The drone's skids are carbon tubes, 14 mm outside and 12 mm bore, with open ends that would splinter and fill with mud. Each needs an end piece.

Measure from the tube's end face. A foam foot pad with a 14 mm bore is glued on the tube from 2 mm to 22 mm inboard of that face. Pads wear, and the shop must be able to cut one off and slide a new one on over the end piece. Inside the tube the bore is free for at least 50 mm.

On rough ground the end can strike first, with up to 25 N from any side. Four skids an aircraft, so 4,000 a year.

A new pad has to pass over the tip, so nothing may be wider than the tube. The outside is a plain half ball, 14 mm across, flush with the carbon. It also slides over stones instead of catching.

PA6 without glass is tough and takes knocks at the edge better than a stiffer filled grade. The spigot is 8 mm long and 11.9 mm across, with a 0.6° taper and a lead-in, and is glued in. A sideways 25 N on the ball is carried by the shoulder and the spigot together.

It is moulded in two halves that part at the shoulder. A tapered core with a round end enters through the spigot. It leaves walls of about 1.6 mm there and 2.8 mm in the ball, so the ball does not sink as it cools.

The model, in CadQuery:

```python
"""Skid tip."""

import math
import cadquery as cq

PLAY = 0.2  # added to the spigot's wall, by a slimmer core
GLUE = 0.1  # bond line
LEAST_DRAFT = 0.6
TIP_SPIGOT = 8.0
SPIGOT_WALL = 1.5
SKID_D = 14.0
SKID_BORE = 12.0


def lean(height, draft=LEAST_DRAFT):
    """How far a drafted wall leans over that height."""
    return abs(height) * math.tan(math.radians(draft))


def spigot(bore, length):
    """It is glued into a carbon tube of that bore: tapered, with a lead-in."""
    root = (bore - GLUE) / 2
    tip = root - lean(length)
    return (
        cq.Workplane("XZ")
        .polyline([(0, 0), (root, 0), (tip, 0.5 - length), (tip - 0.5, -length), (0, -length)])
        .close()
        .revolve(360, (0, 0), (0, 1))
    )


def spigot_core(bore, mouth, bottom):
    """A tapered pin with a round end, whose middle lies at bottom."""
    radius = bore / 2 - (SPIGOT_WALL + PLAY)
    end = radius - lean(mouth - bottom)
    middle = end * math.sqrt(0.5)
    return (
        cq.Workplane("XZ")
        .moveTo(0, mouth)
        .lineTo(radius, mouth)
        .lineTo(end, bottom)
        .threePointArc((middle, bottom + middle), (0, bottom + end))
        .close()
        .revolve(360, (0, 0), (0, 1))
    )


result = (
    cq.Workplane("XY")
    .sphere(SKID_D / 2, angle1=0)
    .union(spigot(SKID_BORE, TIP_SPIGOT))
    .cut(spigot_core(SKID_BORE, -TIP_SPIGOT, 0))
)
```
